This ring closes the upper end of a high-vacuum valve's welded shell and carries its removable bonnet; 40 are needed a year. Measured from the shell's top edge, where the tube is 153 inside and 159 outside, the bonnet's underside lies 12 up, with a spigot of 139.8 reaching 3 down and eight M6 screws on 174 that reach 8 down, and the valve's disc, 138 across, must pass through with the bonnet, as must the tool that finishes a seat 136 across at the bottom of the shell after welding. The joint holds 5e-7 mbar beside a manifold baked at 120 °C, and when the valve shuts with the shell vented, its air cylinder lifts the bonnet with up to 2.2 kN.

What has to pass through sets the bore. At 140 it clears the disc by 1 all round, centres the bonnet and lets a tool reach the seat. The ring is turned from 304, which can be welded to the shell, and a spigot of 152.8, 3 deep, centres it in the tube.

The upper face has a groove 150 inside, 5.4 wide and 3 deep, for an O-ring of 4 cord, squeezed by a quarter. The atmosphere presses the ring against the inner wall, so the groove fits it there.

The eight M6 threads go right through the 12 thickness, which is easier to tap and to clean than blind holes. They can, because they begin at a radius of 84, outside both the groove at 80.4 and the shell at 79.5, so none opens into the vacuum. Each screw takes 2,200/8 = 275 N, little for M6. An outside of 192 leaves 6 of metal beyond them.

CAD program (build123d, mm):

```python
"""Top flange."""

import math
from build123d import *

Z = Vector(0, 0, 1)
UP = (Align.CENTER, Align.CENTER, Align.MIN)
SHELL_R = 79.5
SHELL_WALL = 3
BONNET_R = 96
BONNET_T = 12
BONNET_CIRCLE = 174
WELD_PLAY = 0.1
BONNET_SPIGOT = 3
SEALS = {"Bottom cap seal": (36, 2), "Casing seal": (204, 4), "Stack ring": (186, 4), "Stage seal": (193, 1.5), "Damping ring": (31.5, 1.5), "Outlet seal": (46, 3), "Inlet seal": (158, 5.3),
         "Adapter seal": (124, 3), "Main bonnet seal": (150, 4), "Main disc seal": (120, 5), "KF25 seal": (28, 5), "KF40 seal": (42, 5),
         "Poppet seal": (22, 2), "Valve bonnet seal": (40, 1.5), "Stem seal": (7.6, 2), "Piston seal": (30.5, 3), "Piston bore seal": (4.5, 1), "Motor connector seal": (20, 2)}
GROOVES = {1: (1.3, 0.8), 1.5: (2, 1.15), 2: (2.7, 1.5), 3: (4, 2.3), 4: (5.4, 3)}
DOVETAILS = {"Main disc seal": (4.4, 3.9), "Poppet seal": (1.7, 1.55)}  # mouth and depth, for the rings that lift off their seats


def at(point, z=Z, x=None):
    """A place whose z axis, and x axis if given, point the ways named."""
    return Location(Plane(origin=point, z_dir=z, x_dir=x))


def circle(diameter, count, z=0):
    """Points on a bolt circle, straddling the axes."""
    turns = [math.tau * (k + 0.5) / count for k in range(count)]
    return [(diameter / 2 * math.cos(a), diameter / 2 * math.sin(a), z) for a in turns]


def rod(points, way, d, length, mode=Mode.ADD):
    with Locations(*[at(p, way) for p in points]):
        Cylinder(d / 2, length, align=UP, mode=mode)


def drill(points, way, d, depth):
    rod(points, way, d, depth, Mode.SUBTRACT)


def turn(*outline, mode=Mode.ADD):
    """Revolves an outline of (radius, z) or (radius, z, fillet) about the z axis."""
    with BuildSketch(Plane.XZ) as section:
        with BuildLine():
            Polyline(*[point[:2] for point in outline], close=True)
        make_face()
        for r, z, radius in (point for point in outline if len(point) > 2):
            fillet(section.vertices().sort_by_distance((r, z, 0))[0], radius)
    revolve(section.sketch, Axis.Z, mode=mode)


def groove(r0, r1, z0, z1):
    turn((r0, z0), (r1, z0), (r1, z1), (r0, z1), mode=Mode.SUBTRACT)


def gland(seal):
    """Inside radius, width and depth of an O-ring's groove."""
    bore, cord = SEALS[seal]
    return bore / 2, *(DOVETAILS.get(seal) or GROOVES[cord])


def face_groove(seal, z, way):
    """The ring grips the inner wall, toward which the air presses it."""
    r, wide, deep = gland(seal)
    groove(r, r + wide, z, z + way * deep)


spigot = SHELL_R - SHELL_WALL - WELD_PLAY
with BuildPart() as flange:
    turn((70, -BONNET_SPIGOT), (spigot - 0.5, -BONNET_SPIGOT), (spigot, 0.5 - BONNET_SPIGOT), (spigot, 0), (BONNET_R, 0), (BONNET_R, BONNET_T), (70.5, BONNET_T), (70, BONNET_T - 0.5))
    face_groove("Main bonnet seal", BONNET_T, -1)
    drill(circle(BONNET_CIRCLE, 8), Z, 6, BONNET_T)

result = flange.part
```
